When the driver of a light off-road vehicle reaches full lock, something must stop the steering rack without harm to its bushes or bellows. One such stop sits at each end of the rack.

- The rack is a 20 mm round bar with an M10 thread in its end.
- The tie rod's fork is drawn toward the rack's end by an M10 screw, with the stop between them. The fork's seat lies 8 mm from the rack's end.
- At full lock the stop meets the end of a bronze bush, 32 mm outside and 20 mm in bore, with up to 3.75 kN.
- The bellows' cuff, 9 mm long, grips a diameter of 32 mm here and must seal out dust and water.
- The stop must stay centred on the rack.
- Four a year.

A plain collar does all three jobs: spacer, stop and seat for the bellows. Its outside is 32 mm, which suits the cuff and matches the bush it meets. The two touch over roughly 380 mm², so 3.75 kN presses with only about 10 MPa, and the bronze isn't marked.

It is 10 mm long. Of that, 8 mm spaces the fork from the rack, and a recess 2 mm deep and 20.03 mm wide slips over the rack's end to centre it. The rest of the bore is 11 mm, free of the M10 screw. The length also gives the 9 mm cuff its full seat.

Stainless 303 needs no coating that the cuff could wear through, and it turns easily. A 0.5 mm chamfer on the bush side helps the cuff on. The collar is turned and parted off the bar.

The part in CadQuery (millimetres):

```python
"""Rack stop."""

import cadquery as cq

CLEAR = {3: 3.4, 4: 4.5, 5: 5.5, 6: 6.6, 8: 9, 10: 11, 12: 13}  # clearance holes by thread
LEAD_IN = 0.5
SLIP = 0.03
RACK_D = 20
BUSH_D = 32
RACK_STOP_L, RACK_STOP_PILOT = 10, 2
C = LEAD_IN
RACK_STOP = (  # Z = 0 under the fork, rising toward the rack
    [(BUSH_D, 0), (BUSH_D, RACK_STOP_L - C), (BUSH_D - 2 * C, RACK_STOP_L)],
    [(CLEAR[10], 0), (CLEAR[10], RACK_STOP_L - RACK_STOP_PILOT), (RACK_D + SLIP, RACK_STOP_L - RACK_STOP_PILOT), (RACK_D + SLIP, RACK_STOP_L - C), (RACK_D + 2 * C, RACK_STOP_L)])
profile = RACK_STOP[0] + RACK_STOP[1][::-1]

result = (
    cq.Workplane("XZ")
    .polyline([(d / 2, z) for d, z in profile])
    .close()
    .revolve(360, (0, 0), (0, 1))
)
```
